A spring crank throws the contact rotors of a fuse switch through this part, after some free play. Sizes in mm; x runs right along the drive axis from the handle's axis; angles run from the rear upwards, in OFF.
- Crank: pocket at x 11 to 15.3, outside radius 7.3, from 264° to 350°. The crank turns 90° upwards to ON; the contacts may follow only for the last 44°.
- Hub shaft: end with flats 7 (front to back) × 6, x 15.5 to 21.8.
- Case wall, x 15.7 to 18: bore 26.3; two opposite windows, radius 21.3, the first from 54.7° to 139.3°, have to stop the contacts at both ends.
- First rotor: socket at x 18 to 22, root radius 8.2, tip 10.5, eight grooves 3.8 wide, except one opposite pair, at 14°, of 2.6.
- Torque: 24 Nm if contacts weld, 21 from the handle and the rest from the springs.
- Greased, in a dry cabinet. 20,000 a year.

One piece has to join crank, hub shaft and rotor, and stop the contacts as well. Die casting in zinc forms the dog, lugs, spline and shaft hole together, parted behind the disc.

The dog is 38° wide in the crank's 86° pocket. After draft that leaves 46° of free play, so the contacts move for 90 − 46 = 44°. With welded contacts the dog carries 24 Nm at 10.15 mm radius, 2.4 kN. Its root section of 34 mm² then sees about 70 MPa in shear.

The disc is 26 mm across and 2.4 mm thick, and turns in the case's bore with 0.15 mm around it. Two 40° lugs reach out to 21 mm radius into the windows and meet their ends in OFF and ON, with 0.3° to spare.

On the right stands a spline 3.9 mm long with eight teeth 3.6 mm wide. One opposite pair is only 2.4 mm wide, so a rotor goes on only in step with the drive.

CAD program (build123d, mm):

```python
"""Coupling."""

from contextlib import contextmanager
from math import cos, radians, sin
from build123d import *

SIDE = Plane.YZ
CUT = Mode.SUBTRACT
DRAFT = 0.5
CAST_DRAFT = 1
SPLINE_OFF = 14  # slope of the spline's narrow pair of teeth
CASE_RIGHT = 18
HUB_R = 13
CRANK_BACK = 15.3
CRANK_WEB = 11
LUG_R, LUG_OFF, LUG_WIDE = 21, 55, 40
DOG = 40
DOG_END = 350
HUB_FLATS = (7, 6)
SPLINE_TIP, SPLINE_ROOT, SPLINE_W, MASTER_W, SPLINES, SPLINE_LONG = 10.3, 8, 3.6, 2.4, 8, 3.8


@contextmanager
def prism(plane, start, end, mode=Mode.ADD, draft=DRAFT):
    """Extrudes the sketch drawn inside from start to end; it narrows on the way by the draft."""
    root = plane.offset(start)
    with BuildSketch(root, mode=Mode.PRIVATE) as sketch:
        yield
    way = plane.z_dir * (end - start)
    bodies = [Solid.extrude(face, way) for face in sketch.sketch.faces()]
    if draft:
        upright = lambda face: abs(face.normal_at().dot(plane.z_dir)) < 0.01
        bodies = [body.draft(body.faces().filter_by(upright), Plane(root.origin, z_dir=way), draft) for body in bodies]
    add(bodies, mode=mode)


def polar(r, angle):
    return r * cos(radians(angle)), r * sin(radians(angle))


def sector(r, start, end, mode=Mode.ADD):
    arc = Edge.make_three_point_arc(polar(r, start), polar(r, (start + end) / 2), polar(r, end))
    add(Face(Wire([Edge.make_line((0, 0), arc @ 0), arc, Edge.make_line(arc @ 1, (0, 0))])), mode=mode)


def spline(turn, play=0, master=MASTER_W):
    """The coupling between mechanism and poles. One pair of teeth is narrower, so that a pole goes on only in step with the handle."""
    for n in range(SPLINES // 2):
        Rectangle(3 * SPLINE_TIP, (SPLINE_W if n else master) + play, rotation=turn + n * 360 / SPLINES)
    Circle(SPLINE_TIP + play, mode=Mode.INTERSECT)
    Circle(SPLINE_ROOT + play)


with BuildPart() as part:
    with prism(SIDE, CRANK_BACK + 0.2, CASE_RIGHT - 0.1, draft=0):
        Circle(HUB_R)
        for start in (LUG_OFF, LUG_OFF + 180):  # these lugs stop the contacts
            sector(LUG_R, start, start + LUG_WIDE)
    with prism(SIDE, CASE_RIGHT - 0.1, CASE_RIGHT + SPLINE_LONG):
        spline(SPLINE_OFF)
    with prism(SIDE, CRANK_BACK + 0.2, CRANK_WEB + 0.2, draft=CAST_DRAFT):
        sector(HUB_R - 0.3, DOG_END - DOG + 1, DOG_END - 0.9)
        Circle(7.6, mode=CUT)
    with prism(SIDE, CRANK_BACK + 0.2, CASE_RIGHT + SPLINE_LONG, CUT):
        Rectangle(*[side + 0.15 for side in HUB_FLATS])

result = part.part
```
